A folding propeller blade must swing freely even though the screw through its root is fully tightened. This part goes between the two.

- Screw: M8, clamping a top plate down toward the hub.
- Blade: a lined bush in its root, 12 mm bore and 12 mm long.
- Stack between hub and plate: rubber washer 1.6 mm when squeezed, slip washer 0.5 mm, root 12 mm, bush flange 1 mm.
- Load: the blade pulls outward with about 3 kN at 2,530 rpm.
- The rubber's squeeze must not depend on how hard the screw is tightened.
- Rain and dust, no oil; 1,200 a year.

The screw needs something solid to clamp, or it would squeeze the blade. A plain ring does it: its length sets the gap, whatever the torque on the screw.

The stack adds up to 1.6 + 0.5 + 12 + 1 = 15.1 mm, so that is the length. The outside is 11.95 mm, a running fit in the 12 mm bush. The bore is 8.2 mm, close round the M8 screw, so the blade's place hardly wanders.

The pull of 3 kN on 12 x 12 mm of bush is 21 MPa, which a dry lining bears at this slow, rare movement.

I turn it from stainless 303. The lining runs on its bare surface, so rust would wear it, and a coating could flake. Both ends are faced to length. Small chamfers on the outer edges keep them from cutting the lining when the blade is put on.

CAD program (build123d, mm):

```python
"""Pivot sleeve."""

from build123d import *

BLADE_Z = 116
ROOT_T = 12
BLADE_BUSH = (12, 14)
BUSH_T = 1
DAMPER_T = 2
DAMPER_SQUEEZE = 0.4
SLIP_T = 0.5  # the root turns on a PTFE washer over the rubber, so that the spin pulls the blade straight
HUB_SEAT, HUB_TOP = BLADE_Z - ROOT_T / 2 - SLIP_T - DAMPER_T + DAMPER_SQUEEZE, BLADE_Z + ROOT_T / 2 + BUSH_T


def outline(points, radius=0):
    """A polygon with rounded corners; one radius, or one for each corner."""
    radii = radius if isinstance(radius, list) else [radius] * len(points)
    if sum(a[0] * b[1] - b[0] * a[1] for a, b in zip(points, [*points[1:], points[0]])) < 0:
        points, radii = points[::-1], radii[::-1]
    with BuildSketch() as shape:
        Polygon(*points, align=None)
        for point, r in zip(points, radii):
            if r:
                fillet(shape.vertices().sort_by_distance((*point, 0))[0], r)
    return shape.sketch


def ring_profile(bore, outside, length, edge=0.3):
    a, b = bore / 2, outside / 2
    return [(a, 0), (b - edge, 0), (b, edge), (b, length - edge), (b - edge, length), (a, length)]


PIVOT_SLEEVE = (8.2, BLADE_BUSH[0] - 0.05, HUB_TOP - HUB_SEAT)
profile = ring_profile(*PIVOT_SLEEVE)

with BuildPart() as solid:
    with BuildSketch(Plane.XZ):
        add(outline(profile))
    revolve(axis=Axis.Z)

result = solid.part
```
